Two motor controllers share a heat sink that sits in an opening in the underside of a drone's wing, its base 1 to 2 mm proud of the skin. We need the part that holds this heat sink in the skin, 120 a year.

The datum is the middle of the heat sink, x along the chord, y along the span.
- **Heat sink:** 84 x 100 mm, 2.5 mm base, held from below by four M2 x 6 screws at x ±36, y ±44.
- **Wing skin:** 0.5 mm aluminium with an opening of 85.6 x 101.6 mm. The part goes on its inner side. Along the chord the skin bows into the wing: at x ±43 it lies about 1 mm, and at x ±50 about 1.4 mm, below a flat plate that rests on it.
- **Controllers:** together 71 x 70 mm, standing on the heat sink and reaching up into the wing.
- **Ribs:** their faces are at y ±62.

During three minutes of hover the controllers give off about 60 W. Some of it should spread into the skin. The screws come out for service. The load is about 15 N at 4 g.

The part has to conduct heat and hold small threads that are used again and again. 6061 aluminium does both. It is a flat ring, so it is cut by laser from 3 mm sheet, then drilled and tapped.

The outside is 100 x 122 mm. That overlaps the skin by about 7 mm along two sides and 10 mm along the other two, for heat-conducting adhesive, and leaves 1 mm to each rib.

The ring is flat and the skin is bowed, so the ring rests on the skin only near x = 0, and the gap under its fore and aft sides is 1 to 1.4 mm. The adhesive must be a gap-filling paste, laid thick enough to fill that, and the skin must not be pulled up to the ring. At 1 W/mK the whole bond still passes about 5 W for each kelvin.

The opening of 75 x 78 mm lets the controllers through with 2 mm or more on each side. It leaves about 2,500 mm² of contact with the heat sink for the heat to cross.

Four M2 threads run through the full 3 mm, one and a half diameters. An M2 x 6 screw reaches 3.5 mm past the heat sink's base, so it fills them.

The part in FreeCAD (millimetres):

```python
"""Heat sink frame. Bonded inside the lower skin, it carries the heat sink and leads its heat into the skin."""

import FreeCAD as App
import Part
from FreeCAD import Vector

SIDES = (-1, 1)
WING_SINK = (84, 100, 8, 6)
SINK_FRAME, SINK_THREAD = (100, 122, 3), (2, 0.4)
LIFT_ESC = (34, 70, 14)


def grid(length, width):
    return [(i * length / 2, j * width / 2) for i in SIDES for j in SIDES]


def bores(points, d, depth):
    return [Part.makeCylinder(d / 2, depth, Vector(x, y, 0)) for x, y in points]


def sink_screws(sink):
    return grid(sink[0] - 12, sink[1] - 12)


def rounded_plate(length, width, height, radius):
    plate = Part.makeBox(length, width, height, Vector(-length / 2, -width / 2, 0))
    corners = [e for e in plate.Edges if e.BoundBox.ZLength > height / 2]
    return plate.makeFillet(radius, corners)


frame = rounded_plate(*SINK_FRAME, 8)
frame = frame.cut(rounded_plate(WING_SINK[0] - 9, LIFT_ESC[1] + 8, SINK_FRAME[2], 1.5))
for bore in bores(sink_screws(WING_SINK), SINK_THREAD[0], SINK_FRAME[2]):
    frame = frame.cut(bore)

result = frame
Part.show(result)
```
